We need the small fixed scale against which a dividing head's tilt is read. A drum marked in whole degrees on a band of 88 mm radius turns beside it, and the operator must read to 15 minutes or finer.

The vernier lies in a notch of a clamp strap. The notch floor has a radius of 86.5 mm about the drum's axis and is 7.5 mm wide. It is 22° long between its rounded ends. The vernier's face should be level with the band, and its lines must run out to the edge beside it.

Two M3 tapped holes in the floor sit 8.5° either side of the middle; the screw heads are 5.6 mm across. The fitter needs a little movement to set zero. There is no load beyond the screws, but oil and coolant wet it. Yearly need: 600.

A strip of 1.5 mm DC01 sheet fills the step from 86.5 to 88 mm radius. It is laser cut with its lines while flat, rolled to the seat and blackened against the coolant. It is 7 mm wide, which fits the floor, and spans 22°.

Seven lines divide 11° into six parts of 1.833°. Each part is 10 minutes short of two degrees, so the line that meets a degree mark gives the reading to 10 minutes. The lines are 0.15 mm wide and run 3.5 mm in from the edge beside the band.

They end 5.5° from the middle, so the screw heads at 8.5° leave them visible. The holes are 3.4 mm for M3, which lets the strip shift 0.2 mm either way, about 8 minutes, to set zero.

CAD program (OpenSCAD, mm):

```openscad
// Vernier.

$fn = 96;

VERNIER_ARC = 22;
VERNIER_W = 7;
VERNIER_T = 1.5;
VERNIER_SCREW = 8.5;
VERNIER_TICKS = [for (k = [-3:3]) k * 11 / 6];  // six parts on eleven degrees read ten minutes
BAND_R = 88;
VERNIER_R = BAND_R - VERNIER_T;

module rod(d, start, end) {
    translate([0, 0, start])
        cylinder(d = d, h = end - start);
}

module vernier_screws(r, z) {
    for (a = [-VERNIER_SCREW, VERNIER_SCREW])
        rotate([0, 0, a])
            translate([r, 0, z])
                rotate([0, 90, 0])
                    children();
}

module strip() {
    difference() {
        rotate([0, 0, -VERNIER_ARC / 2])
            rotate_extrude(angle = VERNIER_ARC, $fn = 720)
                translate([VERNIER_R, -VERNIER_W / 2])
                    square([VERNIER_T, VERNIER_W]);

        vernier_screws(VERNIER_R, 0)
            rod(3.4, -1, 3);

        for (a = VERNIER_TICKS)
            rotate([0, 0, a])
                translate([BAND_R, 0, -VERNIER_W / 2])
                    cube([0.6, 0.15, VERNIER_W], center = true);
    }
}

strip();
```
